On a rescue robot, a camera mast stands on a coil spring, so that it bends when it hits something. A connector must join the spring's top to the tube above. Datum: the wire's centre at the spring's upper end.

- Spring: 17 mm outside, 2.8 mm stainless wire, 6 mm pitch, with open coils to the end.
- No more than 30 mm of the spring may be covered; the rest must bend.
- Tube: carbon fibre, 16 mm outside, 14 mm bore. Its lower end stands 4.5 mm above the datum.
- Bending moment: about 1.8 N m, any way, with the mast fully bent.
- Two thin leads are tied to its outside.
- The joint must not turn or pull out, since the camera would lose its heading.
- Wet and dusty. 20 a year.

Both neighbours are round and on one axis, so this is a turned piece of 6061.

Below, a 17.1 mm bore takes about four coils, 26 mm deep, and is filled with epoxy. Glue alone might let the spring unscrew. Four M3 threads therefore lie exactly over the wire's crest, two on each of two sides 90° apart, and follow the coil's rise. Their screws press on wire and not into the gaps.

The outside is 23 mm, which leaves a 2.95 mm wall, or about six threads for each screw.

Above, a 13.9 mm spigot, 24 mm long, is glued into the tube with 0.1 mm for the adhesive. Inside the tube, the joint adds nothing to its outside. At 1.8 N m the spigot's ends press on the tube with roughly 1800 / 16 = 110 N. Bare aluminium corrodes where it touches carbon fibre in the wet. The part is therefore anodised black before it is glued, and the shoulder lies 4.3 mm above the datum, which leaves 0.2 mm for adhesive under the tube's end. Glass beads of 0.2 mm, strewn into the adhesive on the shoulder, hold this gap and so set the tube's height. They stay out of the spigot's joint, which is only 0.05 mm wide on each side.

The model, in build123d:

```python
"""Mast socket, 6061, anodised black; the sizes are those after anodising. z runs up the mast; the brief's datum lies at SPRING_TOP, z = 105.5."""

import math
from build123d import *

LEAD_IN = 0.5
LINK_D = 23
SPRING_D, SPRING_WIRE, SPRING_PITCH, SPRING_TURNS, SPRING_Z, SPRING_START = 17, 2.8, 6, 14.25, 20, 144
SPRING_SEAT = SPRING_D + 0.1
SPRING_TOP = SPRING_Z + SPRING_TURNS * SPRING_PITCH
SOCKET_SCREW_TURNS = (12.1, 12.35, 13.1, 13.35)
SOCKET_Z, SOCKET_TOP, SOCKET_SPIGOT_L = 81, 110, 24
TUBE_BORE = 14
GLUE_GAP = 0.2  # between the shoulder and the tube's end, which stands at SOCKET_TOP


def polar(radius, angle, x=0.0, y=0.0):
    return Vector(x + radius * math.cos(math.radians(angle)), y + radius * math.sin(math.radians(angle)))


def facing(point, way):
    """A screw's place: its head looks along way."""
    return Location(Plane(origin=point, z_dir=way))


def steps(start, *sizes):
    """Half section of a stepped round piece along z: from start, each (diameter, end)."""
    starts = [start, *(end for _, end in sizes)]
    points = [p for (d, end), z in zip(sizes, starts) for p in ((d / 2, z), (d / 2, end))]
    with BuildSketch(Plane.XZ) as section:
        Polygon((0, start), *points, (0, starts[-1]), align=None)
    return section.sketch


def rims(piece, *sizes):
    """The round edges about z with these (diameter, z)."""
    found = [e for e in piece.edges().filter_by(GeomType.CIRCLE) if math.hypot(e.arc_center.X, e.arc_center.Y) < 1e-4]
    return [e for e in found if any(abs(2 * e.radius - d) < 1e-3 and abs(e.arc_center.Z - z) < 1e-3 for d, z in sizes)]


def on_coil(turns):
    """Places on the crest of the mast spring's wire."""
    return [facing(polar(SPRING_D / 2, SPRING_START + 360 * t) + Vector(0, 0, SPRING_Z + t * SPRING_PITCH), polar(1, SPRING_START + 360 * t)) for t in turns]


spigot, top = TUBE_BORE - 0.1, SOCKET_TOP + SOCKET_SPIGOT_L
with BuildPart() as socket:
    revolve(steps(SOCKET_Z, (LINK_D, SOCKET_TOP - GLUE_GAP), (spigot, top)))
    revolve(steps(SOCKET_Z, (SPRING_SEAT, SPRING_TOP + SPRING_WIRE / 2)), mode=Mode.SUBTRACT)
    chamfer(rims(socket, (SPRING_SEAT, SOCKET_Z), (LINK_D, SOCKET_Z), (spigot, top)), LEAD_IN)
    with Locations(on_coil(SOCKET_SCREW_TURNS)):
        Hole(1.5, LINK_D / 4)

result = socket.part
```
